- A horizontal deck that carries a truck's steered drive unit from below and its steering servo on top.
- Datum: the steering axis; x points away from the wall that supports the deck, whose face is at x = -185. Two upright 8 mm plates support it from below at y = ±216. It is welded to them and to the wall.
- Slewing bearing, below: outer ring 220 mm, eight M8 threads on a 196 circle. Its inner ring turns with screw heads reaching 139 mm across and 8 mm up into the deck. The motor's terminal head, 80 mm across, turns with it and rises through the middle; the leads join it above the deck.
- Servo, above: 62 mm pilot, 90 mm square flange, M6 screws on a 74 mm square. Its 60 mm pinion hangs below and must mesh at 162 mm from the axis, toward +y.
- Steering must stop just past ±90°. The turning gear has a 12 mm pin at radius 120, at -y when straight.
- Loads: 7.6 kN upward; 3.5 kN of braking at the floor, 452 mm below.
- 300 a year.

Everything here hangs on the 162 mm between the gears' centres. I let the deck set it: a 220 mm recess, 3 deep, locates the bearing, and a 62 mm bore locates the servo. The plate is laser-cut and welded in first; only then are both machined, in one set-up, because the welds would pull a finished bearing seat out of flat. The 60 mm pinion passes down through that bore, so the servo can be lifted out from above.

The plate is 15 mm S235. Above the recess 12 mm remain for the bearing's screws, and M8 × 30 screws get 18 mm of thread in the ring. The middle opening is 156 mm, which clears the turning screw heads by 8.5 mm all round.

Two reamed holes at radius 120, 8° from the x axis toward the servo, take hardened 12 mm stop pins. The gear's pin meets them at about 92°.

The deck is 444 wide, so it covers both supports, and its far edge is 25 mm beyond the bearing. Its outer corners are cut back and rounded.

The model, in CadQuery:

```python
"""Drive deck."""

import math
import cadquery as cq

BAY_X = 392
STOP_HOLE = 11.96
STEER_X = 577
STEER = (3, 18, 90)
SERVO_Y = STEER[0] * sum(STEER[1:]) / 2
DECK_Z = 452
DECK_TOP = 467
SLEW_D = 220
REGISTER = 3
SERVO_PILOT = 62
SIDES = (-1, 1)

STOP_R = 120
SERVO_PITCH = (74, 74)
STOP_ANGLE = math.radians(8)
STEER_STOPS = [(s * STOP_R * math.cos(STOP_ANGLE), STOP_R * math.sin(STOP_ANGLE)) for s in SIDES]
SERVO_HOLES = [(a * SERVO_PITCH[0] / 2, SERVO_Y + b * SERVO_PITCH[1] / 2) for a in SIDES for b in SIDES]

t = DECK_TOP - DECK_Z

deck = (
    cq.Workplane("XY")
    .polyline([
        (BAY_X - STEER_X, -222),
        (90, -222),
        (135, -130),
        (135, 130),
        (90, 222),
        (BAY_X - STEER_X, 222),
    ])
    .close()
    .extrude(t)
)
deck = deck.edges("|Z").edges(">>X[-2]").fillet(20)
deck = deck.edges("|Z").edges(">X").fillet(40)

result = (
    deck
    .pushPoints([(0, 0)]).circle(156 / 2).cutBlind(t)
    .pushPoints([(0, 0)]).circle(SLEW_D / 2).cutBlind(REGISTER)  # with the servo's bore it sets the gears' centre distance
    .polarArray(196 / 2, 22.5, 360, 8).circle(9 / 2).cutBlind(t)
    .pushPoints([(0, SERVO_Y)]).circle(SERVO_PILOT / 2).cutBlind(t)
    .pushPoints(SERVO_HOLES).circle(6 / 2).cutBlind(t)
    .pushPoints(STEER_STOPS).circle(STOP_HOLE / 2).cutBlind(t)
)
```
